A walking robot's foot has damped flaps round its edge that touch down first. Each swings on two parallel links, and we need the fixed piece that the links hinge on. Eight a year.

Datum: the flap's outer face and the floor; x points outward, y along the flap. The sole's top is at z = 30, with M6 threads at x = -57 and -30, y = ±75. The dampers' plate lies at z = 100 and is held by the same four screws, which pass through your piece. The links' pivots are at x = -42, z = 39.4 and 76.4. Their eyes have a radius of 9 and their outer sides are at y = ±67.8; shoulder screws of Ø8, 16 long under the head, enter from outside. A load cell stands behind x = -69.

In a landing the dampers lift their plate with up to 7.1 kN, and each screw is tightened to 12 kN.

The piece is a spacer between sole and damper plate that also carries four hinges. The screws hold the landing's pull. The bracket has to stand their preload without settling, and the links' push and pull on its hinges. I mill it from 7075 plate as a U: two lugs joined by a 10 mm back wall.

The lugs are 15.5 thick and start at y = 68.1. That leaves a gap of 0.3 mm on each side of the links. The 16 mm shoulders are 0.2 mm longer than they need, so the links have 0.2 mm of side play each way before a screw's head meets its lug. Each lug is 41 long, so both M6 screws pass on either side of the pivots, with over 4 mm between the holes.

The weakest section is at a pivot hole. Both lugs keep 886 mm² there, so 48 kN of preload gives 54 MPa, without counting the wall. In a landing the ground pushes up further out than the dampers press down, and the links take that couple with several kilonewtons. Even 10 kN in one link would press on its two holes, each 8 x 15.5 mm, with only 40 MPa.

The wall stays 3 mm behind the links' eyes and has a large window for lightness. Its back is at x = -64, clear of the load cell. Screw and pivot holes are drilled in a jig. The pivot holes are drilled undersize and reamed to 8 H8, because the shoulders turn in them.

The model, in CadQuery:

```python
"""Flap bracket."""

import math
import cadquery as cq

SOLE_TOP = 30
FLAP_TOP = 100
FLAP_PIVOT, FLAP_ZS, EYE_R = -10, (51, 88), 9
LINK_SPAN, LINK_RISE = 34, 20  # the links swing from this angle to about level, so that the flap moves along its dampers' rods
FRAME_PIVOT = FLAP_PIVOT - LINK_SPAN * math.cos(math.radians(LINK_RISE))
FRAME_ZS = [z - LINK_SPAN * math.sin(math.radians(LINK_RISE)) for z in FLAP_ZS]
LUG_IN = 68.1
LUG_OUT = 83.6
BRACKET_BACK = -64
LUG_FRONT = -23
HOLDER_SCREWS = [(x, y) for x in (-57, -30) for y in (-75, 75)]  # class 12.9, 12 kN of preload; a front one takes 0.9 of the flap's load, 6.3 kN in a landing at 2 g


def make_flap_bracket():
    web_front = FRAME_PIVOT - EYE_R - 3
    bracket = (
        cq.Workplane("XY", origin=(0, 0, SOLE_TOP))
        .polyline([
            (BRACKET_BACK, -LUG_OUT),
            (LUG_FRONT, -LUG_OUT),
            (LUG_FRONT, -LUG_IN),
            (web_front, -LUG_IN),
            (web_front, LUG_IN),
            (LUG_FRONT, LUG_IN),
            (LUG_FRONT, LUG_OUT),
            (BRACKET_BACK, LUG_OUT),
        ])
        .close()
        .extrude(FLAP_TOP - SOLE_TOP)
    )
    window = (
        cq.Workplane("YZ", origin=(BRACKET_BACK, 0, (SOLE_TOP + FLAP_TOP) / 2))
        .rect(2 * 58, FLAP_TOP - SOLE_TOP - 20)
        .extrude(FRAME_PIVOT - BRACKET_BACK)
        .edges("|X")
        .fillet(12)
    )
    screw_holes = (
        cq.Workplane("XY", origin=(0, 0, SOLE_TOP))
        .pushPoints(HOLDER_SCREWS)
        .circle(6.6 / 2)
        .extrude(FLAP_TOP - SOLE_TOP)
    )
    pivot_holes = (
        cq.Workplane("XZ")
        .pushPoints([(FRAME_PIVOT, z) for z in FRAME_ZS])
        .circle(8 / 2)
        .extrude(LUG_OUT, both=True)
    )
    return bracket.cut(window).cut(screw_holes).cut(pivot_holes)


result = make_flap_bracket()
```
